- Job: leads water from a wall elbow through a valve seat to a spout, and carries every other piece of a garden tap.
- Datum: the level inlet axis (X, towards the wall) crosses the upright valve axis (Z).
- Elbow: G1/2 male thread, ending at X = 51 mm.
- Valve: a rubber washer, 16 mm across in a 17.6 mm cup, closes down on Z = 0 and lifts 4.8 mm.
- Valve head: M20 x 1.5, reaching down to Z = 11.8. It clamps a 26 x 20.2 mm sealing ring on a face at Z = 21.3.
- Hose union: G3/4 male thread, 5.7 mm long. Its sealing face is centred at X = -37.5, Z = -21.2; the axis leans 8 degrees, lower end away from the wall.
- Waterway: at least 64 mm² everywhere.
- Loads: 2 MPa test pressure; 1.7 kN down on the seat; 200 N along the spout.
- Outdoors, wet. 100,000 a year.

The water has to dip under the seat and rise through it, which straight drilling can't produce. So the body is brass CC754S, gravity die cast round one sand core; 100,000 a year pays for the die.

A flat partition carries the seat. It thickens by 0.3 mm a side towards the walls, so that the core leaves its box. The seat hole is cast at 10 mm and cut to 12 mm, with a rounded edge. The flat land runs out to 18.5 mm, so both washer and cup land on it. Seat, neck face and M20 thread are cut in one clamping, to run true.

Walls are about 2.6 mm. At 2 MPa the belly, 21.3 mm inside, sees about 8 MPa. The spout narrows to 10.3 mm, or 83 mm².

The hose pull bends the inlet most at the relief behind its thread: 15 N m on an 18.5 mm tube with a 13.6 mm bore gives 34 MPa.

CAD program (FreeCAD, mm):

```python
"""Body."""

import FreeCAD as App
import Part
from FreeCAD import Vector
from math import cos, radians, sin, tan

G12 = 20.955
G34 = 26.441
G_DEPTH, G_LEAD = 1.2, 0.7  # the spout's thread starts with a 30 degree chamfer to below its root
LEAD = 0.3  # chamfer on ends and mouths
STOCK = 1  # on cast and forged faces that are cut
BARREL = [  # round sections from inlet to spout: x, z, diameter, degrees turned down
    (38, 0, 18.5, 0), (32, 0, 18.5, 0), (26, 0, 18.5, 0), (19.5, 0, 19.5, 0), (13, 0, 22, 0),
    (6.5, 0, 25, 0), (0, 0, 26.5, 0), (-6.5, 0.2, 25.5, 0), (-13, 0.5, 22.5, 0), (-19, 0.5, 19, 4),
    (-25, -0.5, 17, 18), (-30.5, -3.5, 16.5, 42), (-34, -8, 16, 62), (-36, -13, 15.5, 76), (-37, -18, 15.5, 82)]
NECK_D, NECK_TOP, NECK_BLEND = 25.5, 21.3, 7
FLANGE_D, FLANGE_FRONT, FLANGE_BACK = 28, 36, 39
FLANGE_CONE, FLANGE_ROUND, FLANGE_BLEND = 1.5, 0.8, 2
INLET_END, INLET_LEAD = 51, 1.2
INLET_RELIEF_D, INLET_RELIEF = 18.5, 2.65
SPOUT_X, SPOUT_Z, SPOUT_LEAN = -37.5, -21.2, 8  # middle of the spout's face
COLLAR_CONE, COLLAR_BLEND, COLLAR_BEVEL = 2.5, 1.5, 0.5
COLLAR_H = 5.7
WALL, CORE_ROUND, CORE_DRAFT = 2.6, 1.5, 0.3
INLET_BORE, INLET_FLARE_X, INLET_FLARE_D, MOUTH_D = 13.6, 32, 12.5, 16
SEAT_Z, SEAT_BORE = 0, 12  # the seat is the flat floor of the neck's bore, with a rounded edge
CHAMBER_D, CHAMBER_TOP = 20.5, 9.6
NECK_CORE_D, SEAT_CORE_D = 16.5, SEAT_BORE - 2 * STOCK  # as cast
BACK_X, WEIR_X, WEIR_SLOPE, PARTITION_BEND = 10.5, -11.8, 30, 2.5  # the partition's outlet side
HEAD_THREAD = 20
HEAD_PITCH = 1.5
NECK_BORE = HEAD_THREAD - HEAD_PITCH
UNION_D = 29.2
INLET = App.Placement(Vector(0, 0, 0), App.Rotation(Vector(0, 1, 0), 90))
SPOUT = App.Placement(Vector(SPOUT_X, 0, SPOUT_Z), App.Rotation(Vector(0, 1, 0), SPOUT_LEAN))


def profile(*corners, y=0):
    """A closed wire parallel to the xz plane, from its corners as (x, z) or (x, z, corner radius)."""
    points = [Vector(corner[0], y, corner[1]) for corner in corners]
    bends = []
    for before, point, after, corner in zip(points[-1:] + points[:-1], points, points[1:] + points[:1], corners):
        bend = [point]
        if len(corner) == 3:
            r = corner[2]
            back, ahead = (before - point).normalize(), (after - point).normalize()
            half = back.getAngle(ahead) / 2
            bend = [point + back * (r / tan(half)),
                    point + (back + ahead).normalize() * (r / sin(half) - r),
                    point + ahead * (r / tan(half))]
        bends.append(bend)
    edges = []
    for bend, following in zip(bends, bends[1:] + bends[:1]):
        if len(bend) == 3:
            edges.append(Part.Arc(*bend).toShape())
        edges.append(Part.LineSegment(bend[-1], following[0]).toShape())
    return Part.Wire(edges)


def turned(*outline, place=App.Placement()):
    """A solid of revolution about z, from its outline as (diameter, z) or (diameter, z, corner radius)."""
    face = Part.Face(profile(*[(d / 2, *rest) for d, *rest in outline]))
    part = face.revolve(Vector(0, 0, 0), Vector(0, 0, 1), 360)
    part.Placement = place
    return part


def barrel(wall=0):
    """The flowing tube from flange to collar, or the room inside its wall."""
    sections = []
    for x, z, d, down in BARREL:
        section = Part.Wire([Part.makeCircle(d / 2 - wall)])
        section.Placement = App.Placement(Vector(x, 0, z), App.Rotation(Vector(0, 1, 0), 90 - down))
        sections.append(section)
    return Part.makeLoft(sections, True, False, False, 8)


def body_outside():
    """Barrel, neck, inlet flange and spout collar, blended into each other."""
    neck = turned((0, 0), (NECK_D, 0), (NECK_D, NECK_TOP), (0, NECK_TOP))
    flange = turned((0, FLANGE_FRONT - FLANGE_CONE), (FLANGE_D, FLANGE_FRONT, FLANGE_ROUND), (FLANGE_D, FLANGE_BACK), (0, FLANGE_BACK),
                    place=INLET)
    collar = turned((0, 0), (G34, 0), (G34, COLLAR_H), (0, COLLAR_H + COLLAR_CONE), place=SPOUT)  # G3/4
    part = barrel()
    # each boss with its blend, and the box around the edge where it meets the barrel
    for boss, blend, low, high in (
            (neck, NECK_BLEND, (-14, -14, 1), (14, 14, 15)),
            (flange, FLANGE_BLEND, (35, -10, -10), (36, 10, 10)),
            (collar, COLLAR_BLEND, (-46.5, -10, -17.5), (-26.5, 10, -11.5))):
        part = part.fuse(boss)
        box = App.BoundBox(*low, *high)
        part = part.makeFillet(blend, [e for e in part.Edges if all(box.isInside(p) for p in e.discretize(25))])
    return part


def partition():
    """Down behind the chamber, level under it, and down again to the belly. It thickens toward the walls, so that the core leaves its box."""
    top, under, lean = SEAT_Z + STOCK, SEAT_Z - WALL, tan(radians(WEIR_SLOPE))
    weir = WEIR_X + WALL / cos(radians(WEIR_SLOPE)) - (top - under) * lean
    sections = []
    for y, draft in ((NECK_D / 2, CORE_DRAFT), (0, 0), (-NECK_D / 2, CORE_DRAFT)):
        sides = [[(back, NECK_D), (back, level, bend), (front, level, bend), (front - (NECK_D + level) * lean, -NECK_D)]
                 for back, level, front, bend in ((BACK_X - draft, top + draft, WEIR_X - draft, PARTITION_BEND),
                                                  (BACK_X + WALL + draft, under - draft, weir + draft, 2 * PARTITION_BEND))]
        sections.append(profile(*sides[0], *reversed(sides[1]), y=y))
    return Part.makeLoft(sections, True, False, False, 8)


def on_wall(edge):
    """Whether an edge of the rooms runs along the wall, at the partition: beside the middle plane, or arched over the top."""
    middle = edge.CenterOfMass
    return abs(middle.y) > 0.5 or middle.z > 4


def waterway():
    """The room that the sand core leaves: inlet, belly, seat hole, chamber, neck and spout."""
    floor = SEAT_Z + STOCK + CORE_DRAFT
    rooms = barrel(WALL).cut(partition()).Solids
    rounded = [room.makeFillet(CORE_ROUND, [e for e in room.Edges if on_wall(e)]) for room in rooms]
    room = Part.makeCompound(rounded)
    # seat hole, chamber and neck
    room = room.fuse(turned(
        (0, SEAT_Z - WALL - STOCK), (SEAT_CORE_D, SEAT_Z - WALL - STOCK), (SEAT_CORE_D, floor), (NECK_CORE_D, floor), (CHAMBER_D, floor + WALL),
        (CHAMBER_D, CHAMBER_TOP), (NECK_CORE_D, CHAMBER_TOP + WALL), (NECK_CORE_D, NECK_TOP), (0, NECK_TOP)))
    # both mouths
    room = room.fuse(turned(
        (0, INLET_FLARE_X), (INLET_FLARE_D, INLET_FLARE_X), (INLET_BORE, FLANGE_FRONT), (INLET_BORE, INLET_END), (0, INLET_END),
        place=INLET))
    return room.fuse(turned((0, 0), (MOUTH_D, 0), (MOUTH_D - COLLAR_H, COLLAR_H), (0, COLLAR_H), place=SPOUT))


def spout_thread():
    """The outline of the G3/4 thread from its lead to the bevel on the collar, as (diameter, z)."""
    return [(G34 - 2 * G_DEPTH, 0), (G34, G_LEAD), (G34, COLLAR_H - COLLAR_BEVEL), (G34 - 4 * COLLAR_BEVEL, COLLAR_H + COLLAR_BEVEL)]


relief, under = FLANGE_BACK + INLET_RELIEF, SEAT_Z - WALL - STOCK
body = body_outside()
body = body.makeChamfer(LEAD, [e for e in body.Edges
                               if e.CenterOfMass.z > NECK_TOP - 0.01 or e.CenterOfMass.x > FLANGE_BACK - 0.01])
# G1/2 inlet and its relief; G3/4 spout
body = body.fuse(turned((0, FLANGE_BACK), (INLET_RELIEF_D, FLANGE_BACK), (INLET_RELIEF_D, relief), (G12, relief),
                        (G12, INLET_END - INLET_LEAD), (G12 - 2 * INLET_LEAD, INLET_END), (0, INLET_END), place=INLET))
body = body.cut(turned(*spout_thread(), (UNION_D, COLLAR_H + COLLAR_BEVEL), (UNION_D, 0), place=SPOUT))
body = body.cut(waterway())
# seat, and the thread for the head
body = body.cut(turned((0, under), (SEAT_BORE, under), (SEAT_BORE, SEAT_Z, LEAD), (NECK_BORE, SEAT_Z),
                       (NECK_BORE, CHAMBER_TOP), (HEAD_THREAD, CHAMBER_TOP), (HEAD_THREAD, NECK_TOP), (0, NECK_TOP)))

result = body
Part.show(result)
```
